A solvent mixing chamber is closed by a plug that users pull out by hand for cleaning, and this ring seals the plug at up to 275 bar. It sits on the plug's 7.09 mm nose inside a 12 mm bore, in a space 3.5 mm long, between a retainer on the pressure side and a shoulder of 11.94 mm on the other. A canted coil spring, 9.5 mm in mean diameter and 1.3 mm thick, is available to load it. Pulling the plug should take no more than about 15 N, the liquids are water, methanol, acetonitrile and ethanol, nothing turns against the ring, and the demand is 600 a year.

A rubber O-ring would drag on the bore and could give traces to the solvent, so I use a PTFE U-ring with the spring between its lips. The open side faces the pressure: the spring gives first contact, and the liquid then spreads the lips harder as pressure rises. PTFE slides easily, which keeps the pull low. It is turned from rod with sharp tools, as 600 a year do not call for a mould. Free, the lips measure 12.36 mm outside and 6.73 mm inside, so both are bent in by about 0.2 mm when fitted. They are 0.6 to 0.8 mm thick, with a groove 1.5 mm deep between them. The other 2 mm is a solid heel, because PTFE creeps, and here it has only a 0.03 mm gap beside the shoulder to creep into.

The model, in OpenSCAD:

```openscad
/* Mixer seal. */

$fn = 96;

LIP = 0.6;
FLARE = 0.2;
MIXER_BORE = 12;
NOSE = [7, 8.5];
MIXER_SEAL_L = 3.5;
eps = 0.01;

NOSE_FIT = NOSE[0] + 0.09;
bore = MIXER_BORE;
rod = NOSE_FIT;
length = MIXER_SEAL_L;

side = [[FLARE, 0], [FLARE, 0.6], [0, length - 2], [0, length]];

module seal() {
    rotate_extrude()
        difference() {
            polygon(concat(
                [for (p = side) [bore / 2 + p[0] - 0.02, p[1]]],
                [for (i = [len(side) - 1 : -1 : 0]) [rod / 2 - side[i][0] + 0.02, side[i][1]]]
            ));
            // groove between the two lips
            translate([rod / 2 + LIP, -eps])
                square([(bore - rod) / 2 - 2 * LIP, length - 2 + eps]);
        }
}

seal();
```
